- Base and guide of a small linear module. A carriage runs between its walls on two rows of balls. 1,200 a year.
- Datum: bed z = 0, centre line y = 0, mid-length x = 0.
- Bed: four M5 screws at x ±50, y ±15.
- Balls: 3.175 mm, centres at y ±21.15, z 17.6, free of play.
- Carriage: 42 mm wide, underside at z 12.
- A 0.6 mm wire on the carriage runs beside each ball row, centred at y ±23.15, z 17.6.
- A seal lip on each side slides on the top at y 24 to 26, z 22 falling to 21.3.
- End housings seat at x ±100, each with four M3 screws at y ±26, z 4.5 and 17.
- Switch strips: M2.6 at x ±50, z 15, both sides.
- Width available: 70 mm.
- Loads: 300 N down, 360 N along, 22 Nm of tilt. Indoor air with fine dust.

One constant U-section carries the tracks and the bed feet, so I use a cold-drawn C45 bar, sawn to 200 mm. Only the tracks are induction hardened, to 58 HRC, which leaves the threads soft. Feet, sides and ends are ground, then the tracks from them.

The tracks are gothic arches of 1.65 mm radius, so a ball touches each at two points and holds the carriage up, down and sideways. A 1 mm slot behind each arch reaches y 23.6 and clears the wire by 0.15 mm. The wall still has 5.8 mm behind it.

Two feet stand 0.4 mm proud under the bolts, so only they need grinding flat. The counterbores leave 3.1 mm under the M5 heads, whose tops lie 3.9 mm below the carriage. A side strip up to z 8.2 stands 0.6 mm proud as the alignment edge, 60 mm wide overall.

The upper end threads leave only 0.9 mm to the wire slot, the thinnest place.

The part in CadQuery (millimetres):

```python
"""Rail."""

import cadquery as cq
from math import sqrt

AXIS_Z = 23  # height over the bed of the ball screw that drives the carriage; TRACK_Z and the z of END_HOLES count from it
PITCH = {2: 0.4, 2.6: 0.45, 3: 0.5, 4: 0.7, 5: 0.8}
RAIL_L, RAIL_W, RAIL_H = 200, 60, 22
WALL_IN, WALL_OUT, FLOOR, DATUM_H = 21.3, 29.4, 7.4, 8.2
FOOT_IN, FOOT_OUT, FOOT_H = 9.4, 23.5, 0.4
BOLT_X, BOLT_Y, BOLT_D, BOLT_SINK, BOLT_SEAT = 50, 15, 5.5, 9.5, 3.1  # for ISO 4762 M5 bed bolts
SWITCH_Z, SWITCH_DEPTH = 15, 4  # M2.6 for the optional switch rail
END_HOLES = [(y, z) for y in (-26, 26) for z in (-6, -18.5)]
END_DEPTH = 7
RELIEF_Y, RELIEF_W = 23.6, 1  # room for the retaining wire
GUIDE_BALL = 3.175
CONFORMITY = 0.52  # no play: balls are picked by size to suit the grooves
TRACK_Y, TRACK_Z = 21.15, -5.4


def facing(x, way=1):
    """Plane across the axis at x that looks along +x or -x; its first coordinate is way * y, its second z."""
    return cq.Plane((x, 0, 0), (0, way, 0), (way, 0, 0))


def both_sides(half):
    return half + [(-y, z) for y, z in reversed(half)]


def drill_depth(d, depth):
    return depth + 2.5 * PITCH[d]


def tap(body, plane, points, d, depth):
    return (
        body.copyWorkplane(cq.Workplane(plane))
        .pushPoints(points)
        .cboreHole(d - PITCH[d], d, depth, drill_depth(d, depth))
    )


def arch(ball):
    """Radius and centre offset of the gothic arch flanks, which a ball touches at 45 degrees."""
    radius = CONFORMITY * ball
    return radius, (radius - ball / 2) / sqrt(2)


def gothic(ball):
    radius, offset = arch(ball)
    tip = sqrt(radius**2 - offset**2) - offset
    touch = ball / 2 / sqrt(2)
    return (
        cq.Workplane("YZ")
        .moveTo(tip, 0)
        .threePointArc((touch, touch), (0, tip))
        .threePointArc((-touch, touch), (-tip, 0))
        .threePointArc((-touch, -touch), (0, -tip))
        .threePointArc((touch, -touch), (tip, 0))
        .close()
    )


side = RAIL_W / 2
rail = (
    cq.Workplane("YZ")
    .polyline(both_sides([
        (FOOT_IN - FOOT_H, FOOT_H), (FOOT_IN, 0), (FOOT_OUT, 0), (FOOT_OUT + FOOT_H, FOOT_H), (side - 1, FOOT_H),
        (side, FOOT_H + 1), (side, DATUM_H), (WALL_OUT, DATUM_H + side - WALL_OUT), (WALL_OUT, RAIL_H - 2),
        (24, RAIL_H), (WALL_IN, RAIL_H), (WALL_IN, 10.8), (9, FLOOR)]))
    .close()
    .extrude(RAIL_L / 2, both=True)
    .edges("|X")
    .filter(lambda e: round(e.Center().z, 1) in (RAIL_H - 2, 10.8))
    .fillet(2.5)
)

relief = cq.Workplane("XY").box(RAIL_L, 2 * RELIEF_Y, RELIEF_W).translate((0, 0, AXIS_Z + TRACK_Z))
track = gothic(GUIDE_BALL).extrude(RAIL_L / 2, both=True)
rail = rail.cut(relief)
for y in (-TRACK_Y, TRACK_Y):
    rail = rail.cut(track.translate((0, y, AXIS_Z + TRACK_Z)))

rail = (
    rail.copyWorkplane(cq.Workplane("XY", origin=(0, 0, RAIL_H)))
    .rarray(2 * BOLT_X, 2 * BOLT_Y, 2, 2)
    .cboreHole(BOLT_D, BOLT_SINK, RAIL_H - BOLT_SEAT)
)
for way in (-1, 1):
    rail = tap(rail, facing(way * RAIL_L / 2, way), [(y, AXIS_Z + z) for y, z in END_HOLES], 3, END_DEPTH)
    wall = cq.Plane((0, way * WALL_OUT, SWITCH_Z), (1, 0, 0), (0, way, 0))
    rail = tap(rail, wall, [(-BOLT_X, 0), (BOLT_X, 0)], 2.6, SWITCH_DEPTH)

result = rail
```
